This is the front body of a reusable dental syringe. It holds a glass cartridge and carries the needle. Positions run forward from its rear end face, z = 0.

- Hub: flat seat at z = 0; M12 x 0.5 internal thread from z = 0.8 to 8.3, with an 11.5 mm bore behind it; 12.7 mm mouth from 8.3 to 10.5.
- Sliding sleeve, 9.9 mm across and 12.5 long: its front face stops at z = 22.7 and draws back to 12.7.
- Cartridge, up to 9.0 mm across and 61 to 65 long: enters sideways ahead of the drawn-back sleeve, is centred at its front end and pressed forward by the sleeve. It must be visible, and a fingertip must be able to push it out.
- Needle: 7/32-40 internal thread, needle up to 0.5 mm thick.
- Thrust 50 N forward, no yield at 75 N. Screwed on by hand, 0.6 N m.
- Steam at 136 °C, dry heat at 180 °C.
- 8,000 a year.

The deep bore and two side cuts call for a metal that machines fast, so I turn it from C360 brass, mill the openings and satin-chrome it.

The chamber is 9.3 mm and ends in a 140° cone at z = 82.5, which centres the cartridge. Behind z = 22.7 it widens to 10 mm, and that step stops the sleeve. The fine thread leaves 0.6 mm of wall at its 11.2 mm relief.

The loading opening runs from z = 12.5 to 80. Its lips stand 0.8 mm past the axis, leaving 9.16 mm for 9.0 mm glass. Opposite is a 30 x 7.5 mm window; its long edges stand less than half a millimetre above the crown of the glass, so a fingertip reaches it. Corners of 3 mm in the opening suit the cutter.

The nipple has a 1.2 mm passage with a 2.4 mm funnel to lead the needle in. Thrust stress is low, but the open section twists easily, so the barrel is only tightened by hand.

CAD program (CadQuery, mm):

```python
"""Barrel."""

from math import radians, tan
import cadquery as cq

EDGE = 0.3  # the bevel's cut runs this far past the barrel's outside
DRILL_POINT = 140
RELIEF_L = 1  # neck between a thread and its shoulder
BARREL_D, BARREL_L, NOSE_R = 12.5, 85, 2.2
CHAMBER_D, CHAMBER_L = 9.3, 82.5  # the cone at its end centres the cartridge's cap
STOP_D, LEAD_IN = 10, 0.2  # counterbore in which the sleeve slides, up to its step
BARREL_THREAD_D, BARREL_STEP_L = 12, 9.7  # M12 x 0.5
PILOT_D, PILOT_L = 11.2, 2.2  # clears the hub's unfinished threads; the thread's relief has the same diameter
NIPPLE_D = 25.4 * 7 / 32
NIPPLE_L = 4.8
NIPPLE_CHAMFER = 0.7
NIPPLE_NECK_D = 4.7
PASSAGE_D, FUNNEL_D = 1.2, 2.4  # for the needle's rear point
WINDOW_W, WINDOW_L, WINDOW_Z = 7.5, 30, 43
BEVEL_ANGLE, BEVEL_FOOT = 120, 4.9  # bevel round the window; its foot is measured from the axis
OPENING_FROM, OPENING_TO, OPENING_LIP, OPENING_R = 12.5, 80, 0.8, 3  # loading opening; its lips stand just past the axis
FLOOR_Z = 6  # the barrel's seat in the hub, from the hub's own rear face
BAR_T = 2
CAP_T = 1.8
ORING_GAP = 0.8
SHOULDER_Z = CAP_T + ORING_GAP + BAR_T
CAP_THREAD_L = FLOOR_Z + 0.2  # of a cap screwed into the hub from behind; its end stops the drawn-back sleeve 0.2 ahead of the barrel's seat
CAP_L = SHOULDER_Z + CAP_THREAD_L
BEARING_L = 12.5  # the sliding sleeve
BEARING_TRAVEL = 10
BARREL_Y = SHOULDER_Z + FLOOR_Z
BEARING_Y = CAP_L + BEARING_TRAVEL
STOP_L = BEARING_Y + BEARING_L - BARREL_Y


def cone(d, angle=DRILL_POINT):
    """Height of a cone of this diameter and included angle."""
    return d / 2 / tan(radians(angle / 2))


def half(*corners):
    """Half section of a round piece, from corners (diameter, z)."""
    return [(d / 2, z) for d, z in corners]


relief, neck, tip = BARREL_STEP_L - RELIEF_L, BARREL_L + RELIEF_L, BARREL_L + NIPPLE_L
barrel = (
    cq.Workplane("XZ")
    .polyline(half(
        (STOP_D + 2 * LEAD_IN, 0), (PILOT_D, 0), (PILOT_D, PILOT_L),
        (BARREL_THREAD_D, PILOT_L + (BARREL_THREAD_D - PILOT_D) / 2),
        (BARREL_THREAD_D, relief), (PILOT_D, relief), (PILOT_D, BARREL_STEP_L),
        (BARREL_D, BARREL_STEP_L), (BARREL_D, BARREL_L - NOSE_R),
    ))
    .tangentArcPoint((-NOSE_R, NOSE_R))
    .polyline(half(
        (NIPPLE_NECK_D, BARREL_L), (NIPPLE_NECK_D, neck), (NIPPLE_D, neck),
        (NIPPLE_D, tip - NIPPLE_CHAMFER), (NIPPLE_D - 2 * NIPPLE_CHAMFER, tip),
        (FUNNEL_D, tip), (PASSAGE_D, tip - (FUNNEL_D - PASSAGE_D) / 2),
        (PASSAGE_D, CHAMBER_L + cone(CHAMBER_D - PASSAGE_D)), (CHAMBER_D, CHAMBER_L),
        (CHAMBER_D, STOP_L), (STOP_D, STOP_L), (STOP_D, LEAD_IN),
    ), includeCurrent=True)
    .close()
    .revolve(360, (0, 0, 0), (0, 1, 0))
)

# Window and its bevel
foot = cq.Workplane("XZ", origin=(0, -BEVEL_FOOT, WINDOW_Z))
window = foot.slot2D(WINDOW_L, WINDOW_W, 90).extrude(-BEVEL_FOOT)
bevel = foot.slot2D(WINDOW_L, WINDOW_W, 90).extrude(BARREL_D / 2 - BEVEL_FOOT + EDGE, taper=-BEVEL_ANGLE / 2)
barrel = barrel.cut(window).cut(bevel)

# Loading opening, opposite the window
opening = (
    cq.Workplane("XY", origin=(0, OPENING_LIP, OPENING_FROM))
    .box(2 * BARREL_D, BARREL_D, OPENING_TO - OPENING_FROM, centered=(True, False, False))
    .edges("|X")
    .fillet(OPENING_R)
)
barrel = barrel.cut(opening)

result = barrel
```
